On the side of a robot's lower arm a cable harness and an air hose lie in an open recess. It needs a lid.

- The recess is a groove 40 mm wide, running lengthwise through a milled iron face of 280 by 84 mm with 10 mm corners. The lid should end flush with that face. Its rim may be drilled and threaded 10 mm deep.
- Two rubber grommets, 48 mm across the groove and 16 mm along it, sit 128 mm to either side of the middle. They stand 3.6 mm proud, and the lid must press them flat so that they grip the cables. Allow 200 N for each.
- The lid comes off for cable work.
- It rides on a moving arm in wet concrete dust.
- 400 a year.

A flat lid is enough, because the recess already holds the cables. I cut it by laser from 2 mm 5052-H32, which is light on the arm and stands damp, then tumble and powder coat it all over, edges and holes too: wet concrete is alkaline and eats bare aluminium. It follows the face: 280 by 84 mm with 10 mm corners.

The grommets decide where the screws go. Four M5 sit 120 mm from the middle and 31 mm off the centreline, close beside the rubber. Two more at mid-length hold the long edges down.

Between a pair of screws the lid spans 62 mm under 200 N spread over 48 mm, a moment of about 1.9 N m. A strip 40 mm wide and 2 mm thick then sees some 70 MPa, well below yield, and the lid bows by only about 0.4 mm.

The holes are 5.5 mm.

CAD program (CadQuery, mm):

```python
"""Cable cover."""

import cadquery as cq

CLEARANCE = {3: 3.4, 4: 4.5, 5: 5.5, 6: 6.6, 8: 9, 10: 11, 12: 13.5, 16: 17.5}
COVER_SCREW = 5
SHEET = 2
DUCT = dict(length=280, width=84, screws=(240, 62))  # cable recess

cover = (
    cq.Workplane("XY")
    .rect(DUCT["length"], DUCT["width"])
    .extrude(SHEET)
    .edges("|Z")
    .fillet(10)
    .faces(">Z")
    .workplane()
    .rarray(DUCT["screws"][0] / 2, DUCT["screws"][1], 3, 2)
    .hole(CLEARANCE[COVER_SCREW])
)

result = cover
```
